This part is the middle of a servo motor's housing. It grips the wound core, carries its heat outward and joins the two end castings. z runs along the axis from the motor's mounting face.

- Core: steel ring, 118.2 mm outside when free, from z = -63 to -23. Hold it against 13.8 N m at 100 °C. A 4 mm pin at z = -30, on the +x side, clocks it.
- Front casting: face at z = -18.5, spigot 118.46 mm across and 3.7 mm long.
- Rear casting: face at z = -65, register bore 116 mm, 4 mm deep.
- Each casting has an O-ring groove from 119 to 123 mm diameter, M6 screws at (-59.5, 33) and its quarter turns, and a 3.4 mm hole for a 3 mm dowel at (-55, -33).
- Bare coil ends reach radius 54.4 mm from z = -69.6 back; keep 2.4 mm away.
- Stay within a 130 mm square.
- 20,000 a year.

The section hardly changes along the axis, so I extrude it in 6063-T6, saw it and bore it. The alloy conducts well and has the stretch for a shrink fit.

The core seat is 118 mm, 0.2 mm tight. At 100 °C aluminium has outgrown steel by about 0.11 mm, and the remaining 0.09 mm holds well over 200 N m. Between the rails the wall is 4 mm, with a hoop stress of 70,000 × 0.2 / 118 = 119 MPa.

A 112 mm shoulder at z = -63 stops the core. Eight rails reach the 130 mm square. Four of them, finely fluted, take the M6 threads, 16.5 mm deep at each end; the other four are split into three fins, and one of them takes the dowels behind its grooves.

The rear spigot is relieved to 114 mm at its mouth, which leaves 2.8 mm to the coil ends. Shrinking widens both registers, so they are turned to size afterwards.

The part in build123d (millimetres):

```python
"""Stator frame."""

import math
from build123d import *

CORE_DRAFT = 2.5
CAST_R = 1.5
LEAD_IN = 0.5
SPIGOT_PLAY = 0.04  # H7/g7
PITCH = {2.5: 0.45, 3: 0.5, 4: 0.7, 5: 0.8, 6: 1}
DRILL_POINT = 140
FRAME_FRONT, FRAME_REAR = -18.5, -65
FRAME_R = 63
FRAME_BORE, FRAME_SHOULDER_D, FRAME_SHOULDER_T = 118, 112, 2  # the core's seat, and the shoulder that it stops on
FRONT_REGISTER, REAR_REGISTER = 118.5, 116  # a bore for the flange, and a spigot for the bracket
SPIGOT_L, REGISTER_LEADS = 3.7, (0.4, 0.3)  # lead-ins of spigot and bore, which leave 3 engaged
RELIEF_D, RELIEF_L = 114, 1.5  # in the rear spigot's mouth, for its air gap to the soldered coil ends
RAIL_Y, RAIL_W, RAIL_BLEND = 32.5, 11, 6
FLUTES, FLUTE_PITCH, FLUTE_R = 4, 2.2, 0.6
RAIL_FIN, RAIL_GROOVE_DEPTH = 1.5, 6
BOLT_X, BOLT_Y, BOLT_TAP = 59.5, 33, 16.5
DOWEL_AT, DOWEL_D, DOWEL_L, DOWEL_OUT = (-55, -33), 3, 8, 2.5
STATOR_PIN_D, STATOR_PIN_L, STATOR_PIN_Z = 4, 5, -30  # clocks the core as it enters; under the nameplate
FLANGE = 130
SHEET_T = 0.5
SHEETS = 80
CORE_REAR, CORE_L = FRAME_REAR + FRAME_SHOULDER_T, SHEETS * SHEET_T  # stacked to length within one sheet; 0.8 stays free before the flange's spigot
CORE_FRONT = CORE_REAR + CORE_L
BACK_GROOVE_X = 57.3
PAST_RAILS = 77


def spigot(r, end, root, out, lead=LEAD_IN):
    """Lead-in, diameter and shoulder face of a spigot."""
    way = math.copysign(lead, root - end)
    return [(r - 2 * lead, end - way), (r, end + way), (r, root), (out, root)]


def recess(start, face, r, floor, lead=LEAD_IN):
    """End face from the radius start inward, lead-in and bore."""
    way = math.copysign(1, floor - face)
    return [(start, face - 1.5 * way), (start, face), (r + lead, face), (r, face + lead * way), (r, floor)]


FRAME_FRONT_CUT = recess(PAST_RAILS, FRAME_FRONT, FRONT_REGISTER / 2, FRAME_FRONT - SPIGOT_L, REGISTER_LEADS[1]) + [
    (FRAME_BORE / 2, CORE_FRONT), (FRAME_BORE / 2, CORE_REAR), (FRAME_SHOULDER_D / 2 - 1, CORE_REAR)]
FRAME_REAR_CUT = spigot((REAR_REGISTER - SPIGOT_PLAY) / 2, FRAME_REAR - SPIGOT_L, FRAME_REAR, PAST_RAILS, REGISTER_LEADS[0])


def four(x, y):
    """A place and its three repeats at quarter turns."""
    return [(x, y), (-y, x), (-x, -y), (y, -x)]


BOLTS = four(-BOLT_X, BOLT_Y)
STATOR_PIN_SEAT = Pos(BACK_GROOVE_X + 0.3, 0, STATOR_PIN_Z) * Rot(0, 90, 0)
BACKWARD = Rot(180, 0, 0)
STANDING = (Align.CENTER, Align.CENTER, Align.MIN)
HANGING = (Align.CENTER, Align.CENTER, Align.MAX)


def lean(length, angle=CORE_DRAFT):
    """What a drafted wall loses over its length."""
    return abs(length) * math.tan(math.radians(angle))


def outline(points, plane=Plane.XY):
    """A closed sketch through (u, v) or (u, v, corner radius)."""
    corners = [p[:2] for p in points]
    if sum(a[0] * b[1] - a[1] * b[0] for a, b in zip(corners, corners[1:] + corners[:1])) < 0:
        corners.reverse()
    with BuildSketch(plane) as shape:
        Polygon(*corners, align=None)
        for u, v, radius in (p for p in points if len(p) == 3):
            fillet(shape.vertices().sort_by_distance((u, v, 0))[0], radius)
    return shape.sketch


def half_section(points):
    """Half a section through the axis, to revolve."""
    return outline(points, Plane.XZ)


def chips(contour):
    """The section that a lathe tool clears along a contour."""
    return half_section(contour + [(contour[-1][0], contour[0][1])])


def drill_depth(size, depth):
    """Depth of a blind tapped hole, to the drill's tip."""
    return depth + 3 * PITCH[size] + lean((size - PITCH[size]) / 2, 90 - DRILL_POINT / 2)


def tapped_hole(size, depth):
    core = (size - PITCH[size]) / 2
    with BuildPart() as hole:
        revolve(half_section([(0, 0), (size / 2, 0), (size / 2, -depth), (core, -depth), (core, -depth - 3 * PITCH[size]),
                         (0, -drill_depth(size, depth))]), Axis.Z)
    return hole.part


def housing_outline(z):
    """The round body with its eight rails, shared by flange, frame and bracket."""
    with BuildSketch(Plane.XY.offset(z)) as shape:
        Circle(FRAME_R)
        with GridLocations(0, 2 * RAIL_Y, 1, 2):
            Rectangle(FLANGE, RAIL_W)
        with GridLocations(2 * RAIL_Y, 0, 2, 1):
            Rectangle(RAIL_W, FLANGE)
        roots = [v for v in shape.vertices() if math.hypot(v.X, v.Y) < FRAME_R + 0.1]
        fillet([v for v in roots if min(abs(v.X), abs(v.Y)) > RAIL_Y], RAIL_BLEND)
        roots = [v for v in shape.vertices() if math.hypot(v.X, v.Y) < FRAME_R + 0.1]
        fillet([v for v in roots if 1 < min(abs(v.X), abs(v.Y)) < RAIL_Y], CAST_R)
        fillet([v for v in shape.vertices() if max(abs(v.X), abs(v.Y)) > FLANGE / 2 - 0.1], 0.6)
    return shape.sketch


def frame_profile(z=0):
    """The extrusion: on each side a fluted screw rail and a rail of three fins."""
    groove = (RAIL_W - 3 * RAIL_FIN) / 2
    with BuildSketch(Plane.XY.offset(z)) as profile:
        add(housing_outline(0))
        with PolarLocations(0, 4):
            with Locations((-FLANGE / 2 - 0.1, RAIL_Y)):
                with GridLocations(0, FLUTE_PITCH, 1, FLUTES):
                    Circle(FLUTE_R, mode=Mode.SUBTRACT)
            with Locations((-FLANGE / 2, -RAIL_Y)):
                with GridLocations(0, groove + RAIL_FIN, 1, 2):
                    RectangleRounded(2 * RAIL_GROOVE_DEPTH, groove, 1, mode=Mode.SUBTRACT)
        Circle(FRAME_SHOULDER_D / 2, mode=Mode.SUBTRACT)
    return profile.sketch


with BuildPart() as frame:
    extrude(frame_profile(FRAME_REAR - SPIGOT_L), amount=FRAME_FRONT - FRAME_REAR + SPIGOT_L)
    for contour in (FRAME_FRONT_CUT, FRAME_REAR_CUT):
        revolve(chips(contour), Axis.Z, mode=Mode.SUBTRACT)
    with Locations((0, 0, FRAME_REAR - SPIGOT_L)):
        Cylinder(RELIEF_D / 2, RELIEF_L, align=STANDING, mode=Mode.SUBTRACT)
    for z, facing in ((FRAME_FRONT, Rot()), (FRAME_REAR, BACKWARD)):
        with Locations(*[Pos(x, y, z) * facing for x, y in BOLTS]):
            add(tapped_hole(6, BOLT_TAP), mode=Mode.SUBTRACT)
        with Locations(Pos(*DOWEL_AT, z) * facing):
            Cylinder(DOWEL_D / 2, DOWEL_L - DOWEL_OUT, align=HANGING, mode=Mode.SUBTRACT)
            Cylinder(DOWEL_D / 2 - 0.1, DOWEL_L - 1, align=HANGING, mode=Mode.SUBTRACT)
    with Locations(STATOR_PIN_SEAT):
        Cylinder(STATOR_PIN_D / 2, 2 * STATOR_PIN_L, align=STANDING, mode=Mode.SUBTRACT)

result = frame.part
```
